A knee prosthesis needs a housing for its lithium cell and main board. It hangs inside the frame, which is open at the back. The datum is midway between two tapped M3 bosses, 18 mm apart, on their rear faces; the part lies behind and below. Left and right are as seen from the front.

- Cell: 52 × 34 × 8 mm, centre 90 mm down.
- Board: 52 × 34 × 1 mm, centre 33.5 mm down, rear face 4.5 mm back. M2 screws on the middle line 56 mm down, and 13.5 mm left of it 11 mm down.
- Its plugs reach 6.3 mm behind it in two rows: 13.5 mm right, 25.5 mm down; and 13.5 mm left, 43.5 mm down. Rubber seals made for openings of 7 × 33 mm close round their leads.
- Lid: 38 × 112 mm, centre 61.5 mm down, facing the bosses, on a 1 mm gasket. Three loops a side, at 19.5, 61.5 and 103.5 mm down, catch 5.5 mm behind the rim.
- Rain, shocks; must not feed a flame. 6,000 a year.

Cell and board lie end to end in a tray 38 × 112 mm and 10 mm deep. The depth is the 8 mm cell, a 1.2 mm floor and 0.8 mm to the rim. PC-ABS of class V0 doesn't feed a fire and takes shocks, and the tray is moulded with 1 degree of draft.

The board stands on two bosses 4.3 mm high, with 3 mm holes for heat-set inserts. Its plugs pass through two windows in the floor, so leads can be plugged in with the lid shut. A rib closes the cell's bay and keeps it off the board.

One flange, 2 mm thick, stands above the tray with two 3.4 mm holes for the frame's screws. It lies outside the rim, so no screw pierces the sealed space.

Six lugs, 0.7 mm proud, catch the lid's loops. They are spaced 42 mm apart along each side to press the gasket evenly.

CAD program (build123d, mm):

```python
"""Carrier. x points ahead, y to the right as seen from the front, z up; the brief's datum is at (27.5, 0, 157.5)."""

import math
from build123d import *

SIDES = (1, -1)
DRAFT = 1
AHEAD = (1, 0, 0)
BACK = (-1, 0, 0)
CARRIER_X = (17.5, 27.5)
CARRIER_HALF = 19
CARRIER_Z = (40, 152)
CARRIER_WALL = 1.2
CARRIER_FLOOR = CARRIER_X[0] + CARRIER_WALL
CATCH_Z = (54, 96, 138)
CATCH_LUG = (0.7, 4, 5.5)
BATTERY, BATTERY_Z = (8, 34, 52), 41.6
MAIN_BOARD_X = 23
MAIN_BOARD_SCREWS = [(-13.5, 146.5), (0, 101.5)]
EAR_THICK = 2
EAR_HALF = 13
EAR_HIGH = 10
EAR_SCREW = (9, 157.5)
PLUG_WINDOWS, PLUG_WINDOW = [(13.5, 132), (-13.5, 114)], (7, 33)  # in the tray's floor, facing the frame's open back


def outline(corners):
    """A flat face through the corners, each rounded by its radius if it has one."""
    spots, runs = [Vector(*c[:2]) for c in corners], []
    for k, corner in enumerate(corners):
        here = spots[k]
        if len(corner) == 2:
            runs.append([here])
            continue
        back, on = (spots[k - 1] - here).normalized(), (spots[(k + 1) % len(spots)] - here).normalized()
        half = math.acos(back.dot(on)) / 2
        reach = corner[2] / math.tan(half)
        runs.append([here + back * reach, here + (back + on).normalized() * corner[2] * (1 / math.sin(half) - 1), here + on * reach])
    edges = []
    for run, following in zip(runs, runs[1:] + runs[:1]):
        if len(run) == 3:
            edges.append(Edge.make_three_point_arc(*run))
        if (following[0] - run[-1]).length > 1e-6:
            edges.append(Edge.make_line(run[-1], following[0]))
    face = Face(Wire(edges))
    return face if face.normal_at().Z > 0 else -face


def peg(at, along, d, length, draft=0):
    """A round bar from a point along a direction; with draft it narrows as it goes."""
    plane = Plane(at, z_dir=along)
    return Solid.make_cone(d / 2, d / 2 - length * math.tan(math.radians(draft)), length, plane) if draft else Solid.make_cylinder(d / 2, length, plane)


def cut(*tools):
    for tool in tools:
        add(tool, mode=Mode.SUBTRACT)


def hole(at, along, d, depth, lead=0):
    """Cuts a hole in the part being built, with a chamfer at its mouth."""
    cut(peg(at, along, d, depth))
    if lead:
        cut(peg(at, along, d + 2 * lead, lead, 45))


def slab(plane, width, height, radius, thick, draft=0):
    """A rounded rectangle about the plane's origin, drawn out along its z; with draft it narrows as it goes."""
    def rim(z):
        less = z * math.tan(math.radians(draft))
        corner = (radius - less,) if radius else ()
        return (plane.offset(z) * outline([(u * (width / 2 - less), v * (height / 2 - less), *corner) for u, v in ((1, 1), (-1, 1), (-1, -1), (1, -1))])).outer_wire()
    return Solid.make_loft([rim(0), rim(thick)], ruled=True) if draft else Solid.extrude(Face(rim(0)), plane.z_dir * thick)


def facing(x, y, z, way=1):
    """An upright plane that looks ahead (1) or back (-1), with its own x across."""
    return Plane((x, y, z), x_dir=(0, way, 0), z_dir=(way, 0, 0))


CARRIER_MOUTH, CARRIER_LONG = facing(CARRIER_X[1], 0, sum(CARRIER_Z) / 2, -1), CARRIER_Z[1] - CARRIER_Z[0]
CATCHES = [(side, z) for z in CATCH_Z for side in SIDES]

deep, rail = CARRIER_X[1] - CARRIER_X[0], MAIN_BOARD_X - CARRIER_FLOOR
with BuildPart() as tray:
    add(slab(CARRIER_MOUTH, 2 * CARRIER_HALF, CARRIER_LONG, 2.4, deep, DRAFT))
    cut(slab(CARRIER_MOUTH, 2 * (CARRIER_HALF - CARRIER_WALL), CARRIER_LONG - 2 * CARRIER_WALL, 1.2, deep - CARRIER_WALL, DRAFT))
    add(slab(facing(CARRIER_X[1], 0, CARRIER_Z[1] + EAR_HIGH / 2 - 0.4, -1), 2 * EAR_HALF, EAR_HIGH + 0.8, 0, EAR_THICK, DRAFT))
    for side in SIDES:
        hole((CARRIER_X[1], side * EAR_SCREW[0], EAR_SCREW[1]), BACK, 3.4, EAR_THICK)
    add(slab(facing(CARRIER_FLOOR, 0, BATTERY_Z + BATTERY[2] + 0.8), 2 * CARRIER_HALF - 1, CARRIER_WALL, 0, rail, 0.6))  # end of the cell's bay
    for y, z in MAIN_BOARD_SCREWS:
        add(peg((CARRIER_FLOOR, y, z), AHEAD, 6, rail, DRAFT))
        hole((MAIN_BOARD_X, y, z), BACK, 3, rail + 0.2)
    for y, z in PLUG_WINDOWS:
        cut(slab(facing(CARRIER_X[0], y, z), *PLUG_WINDOW, 2, CARRIER_WALL))
    for side, z in CATCHES:
        add(slab(facing(CARRIER_X[1], side * CARRIER_HALF, z, -1), 2 * CATCH_LUG[0], CATCH_LUG[1], 0, CATCH_LUG[2], DRAFT))

result = tray.part
```
